- Job: stand a wound ferrite ring flat on the circuit board of a motor drive and part its three mains phases (up to 747 V peak between them).
- Datum: the ring's axis on the board's face. Angles run anticlockwise from x, seen from the parts side.
- Ring: 25 mm outside, 15 mm bore, 10 mm high. Wound, it measures 28.4 mm across and 13.4 mm high. In the bore, the phases leave gaps of 1.6 mm at 45°, 165° and 285°.
- Six wire ends of 1.5 mm go down to the board at radius 11.5 mm, 25° to each side of every gap, and are soldered there.
- Earthed neighbours: a disc capacitor with its face at y = -17 mm (x from -9 to 7), and a bare contact whose nearest corner is 16.7 mm out at -56°. From winding to bare earthed metal, the way through air must be at least 5.5 mm.
- A relay stands at x = 15.65 mm.
- The wires carry 9.6 A continuously, in a cabinet at 40 °C. The part must be flame-retardant.
- 50,000 a year.

The base has to carry the ring, guide six wires and insulate in two places. I mould it in one piece from flame-retardant PBT with 30% glass, which stays stiff beside warm copper. Plate, webs and wall all draw in one direction, so the mould needs no slides.

- **Plate:** 28 mm across and 1.6 mm thick, so it lies under nearly the whole winding. Its six 1.7 mm holes give the wires 0.2 mm of play and hold them at the board's pattern.
- **Webs:** three, 1.4 mm thick, enter the 1.6 mm gaps between the phases. They rise 13.4 mm, the full height of the winding, and end 0.7 mm short of the ring's bore.
- **Guard wall:** without it, only 16.7 - 14.2 = 2.5 mm of air would part the winding from the earthed contact. A wall 1.3 mm thick at its foot and 15 mm high runs from -120° to -30°, past both earthed parts. The shortest way round it is about 7 mm. It stands 0.4 mm outside the winding.

The feet of webs and wall have radii of 0.7 mm.

The model, in CadQuery:

```python
"""Choke base."""

import math
import cadquery as cq

RIB = 1.4
DRAFT, LONG_DRAFT = 1, 0.5
PLAY, CLEARANCE = 0.2, 0.5  # between faces that fit, and between those that only pass
CORNER = 1
RING = (25, 15, 10)
CHOKE_BUILD, CHOKE_WEBS, CHOKE_BASE, CHOKE_WIRE, CHOKE_PIN_RADIUS = 1.7, (45, 165, 285), (28, 1.6), 1.5, 11.5
CHOKE_ROOT = RIB / 2  # radius at the foot of the webs and the guard
CHOKE_GUARD, GUARD_ANGLES = (14.6, 15.9), (-120, -30)  # wall between the winding and the earthed parts on its -y side: radii and ends
CHOKE_SPLAY = 50
CHOKE_LEADS = [(CHOKE_PIN_RADIUS * math.cos(a), CHOKE_PIN_RADIUS * math.sin(a)) for web in CHOKE_WEBS for a in map(math.radians, (web - CHOKE_SPLAY / 2, web + CHOKE_SPLAY / 2))]


def lean(length, angle=LONG_DRAFT):
    return length * math.tan(math.radians(angle))


def turned(x, y, angle):
    """The point x, y turned about the origin."""
    a = math.radians(angle)
    return x * math.cos(a) - y * math.sin(a), x * math.sin(a) + y * math.cos(a)


diameter, thickness = CHOKE_BASE
base = (
    cq.Workplane("XY")
    .circle(diameter / 2)
    .extrude(thickness, taper=DRAFT)
    .pushPoints(CHOKE_LEADS)
    .circle((CHOKE_WIRE + PLAY) / 2)
    .cutThruAll()
)

# Three webs part the phases inside the ring
reach = RING[1] / 2 - CLEARANCE - PLAY
web_corners = [(RIB / 2 / math.tan(math.radians(60)), -RIB / 2), (reach, -RIB / 2), (reach, RIB / 2)]
outline = [turned(x, y, angle) for angle in CHOKE_WEBS for x, y in web_corners]
profile = (
    cq.Sketch()
    .polygon(outline + outline[:1])
    .vertices(cq.selectors.BoxSelector((-1, -1, -1), (1, 1, 1)))
    .fillet(CORNER)
    .reset()
)
webs = (
    cq.Workplane("XY", origin=(0, 0, thickness))
    .placeSketch(profile)
    .extrude(RING[2] + 2 * CHOKE_BUILD, taper=LONG_DRAFT)
)
foot = cq.selectors.BoxSelector(
    (-RING[1] / 2, -RING[1] / 2, thickness - 0.1),
    (RING[1] / 2, RING[1] / 2, thickness + 0.1),
    boundingbox=True,
)
base = base.union(webs).edges(foot).fillet(CHOKE_ROOT)

# A guard parts the winding from the earthed disc capacitor and the bare contact
(inner, outer), (first, last), top = CHOKE_GUARD, GUARD_ANGLES, thickness + RING[2] + 2 * CHOKE_BUILD
root, ease = diameter / 2 - CORNER, lean(top)
section = [(root, 0), (outer, 0), (outer - ease, top), (inner + ease, top), (inner, thickness), (root, thickness)]
guard = (
    cq.Workplane("XZ")
    .polyline(section)
    .close()
    .revolve(360, (0, 0, 0), (0, 1, 0))
    .edges(cq.selectors.RadiusNthSelector(1))  # the circle where the wall meets its foot
    .fillet(CHOKE_ROOT)
)

# The drafted sector gives the guard its ends
start, end = turned(2 * outer, 0, first), turned(2 * outer, 0, last)
sector = (
    cq.Workplane("XY")
    .polyline([(0, 0), start, (start[0] + end[0], start[1] + end[1]), end])
    .close()
    .extrude(top, taper=DRAFT)
)

result = base.union(guard.intersect(sector))
```
